In a 480 V panelboard interior this conductor carries 125 A from a lug at one end to five branch connectors, and the same piece should serve the left and the right phase, 40,000 a year. From the middle of its front face, lugs can sit at both ends, with two 10-32 screws 12.7 mm apart across the bar at heights of ±221, and a 5 mm blind hole, 2.5 deep, facing the bar at ±235.5. A 10-32 screw at ±203 draws the bar to its holders. Each connector brings a 10-32 screw 6 mm left of the middle line and a 5 mm hole 6 mm right of it, at -177.8 and then every 76.2 mm. The bar lies in a plastic channel 26 mm wide, and a fault pushes it sideways with 4.5 N per mm.

The bar must conduct, hold threads and stop its neighbours turning, all in one flat piece. Copper ETP strip, 25 x 5 mm, does this: 125 A over 125 mm² is 1.0 A/mm², rising to 1.6 in the section through the two lug threads. The width leaves 0.5 mm each side in the channel, which takes the fault thrust along the edge.

All screws thread straight into the copper. Five millimetres gives about six turns of 10-32, so there are no loose nuts behind a live bar.

The 5 mm holes in lugs and connectors are met by pegs 4.9 mm across and 2 mm high, half-sheared from the strip in the parting die. Each leaves only a pit behind it and adds no part.

The length is 485 mm, which carries the bar 7 mm past the middle of the end pegs. Turned end for end, the hole pattern suits the other phase. After drilling and tapping the bar is tinned for its joints with aluminium lugs.

CAD program (OpenSCAD, mm):

```openscad
// Outer bus bar. Phase C; turned end for end it is phase A.

$fn = 96;
eps = 0.01;

INCH = 25.4;
UNF10_D = 4.83;  // 10-32
SIDES = [-1, 1];
ROW_PITCH = INCH;
COVERS = 5;
COVER_ROWS = 3;
ROWS = COVERS * COVER_ROWS;
COVER_PITCH = COVER_ROWS * ROW_PITCH;
STACK_LENGTH = ROWS * ROW_PITCH;
COVER_YS = [for (k = [0 : COVERS - 1]) (k - (COVERS - 1) / 2) * COVER_PITCH];
BUS_PITCH = 54;
BUS_WIDTH = 25;
BUS_T = 5;
BUS_OVERHANG = 52;
BUS_LENGTH = STACK_LENGTH + 2 * BUS_OVERHANG;
BUS_SCREW_OFFSET = 12.5;  // beyond the last row
LUG_OFFSET = 30.5;  // beyond the last row
PEG_D = 4.9;
PEG_HEIGHT = 2;
LINK_SCREW_X = 48;
LINK_PEG_X = 60;
LUG_HOLE_PITCH = 12.7;
LUG_PEG_OFFSET = 14.5;  // from the tang's holes
CORNER = 2.5;

BAR_END_HOLES = [
    for (s = SIDES)
        for (p = [[0, BUS_SCREW_OFFSET],
                  [-LUG_HOLE_PITCH / 2, LUG_OFFSET],
                  [LUG_HOLE_PITCH / 2, LUG_OFFSET]])
            [p[0], s * (STACK_LENGTH / 2 + p[1])]
];
BAR_END_PEGS = [for (s = SIDES) [0, s * (STACK_LENGTH / 2 + LUG_OFFSET + LUG_PEG_OFFSET)]];
OUTER_BAR_HOLES = concat(BAR_END_HOLES,
    [for (y = COVER_YS) [LINK_SCREW_X - BUS_PITCH, y - ROW_PITCH]]);
OUTER_BAR_PEGS = concat(BAR_END_PEGS,
    [for (y = COVER_YS) [LINK_PEG_X - BUS_PITCH, y - ROW_PITCH]]);

module rounded_rectangle(width, length, r) {
    offset(r = r)
        square([width - 2 * r, length - 2 * r], center = true);
}

module holes(places, diameter) {
    for (p = places)
        translate(p)
            circle(d = diameter);
}

// Half-sheared pegs on a strip whose face lies at z = 0; each leaves a pit behind it.
module pegs(places, thickness, height) {
    difference() {
        union() {
            children();
            for (p = places)
                translate([p[0], p[1], -eps])
                    cylinder(d = PEG_D, h = height + eps);
        }
        for (p = places)
            translate([p[0], p[1], -thickness - eps])
                cylinder(d = PEG_D, h = height + eps);
    }
}

pegs(OUTER_BAR_PEGS, BUS_T, PEG_HEIGHT)
    translate([0, 0, -BUS_T])
        linear_extrude(height = BUS_T)
            difference() {
                rounded_rectangle(BUS_WIDTH, BUS_LENGTH, CORNER);
                holes(OUTER_BAR_HOLES, UNF10_D);
            }
```
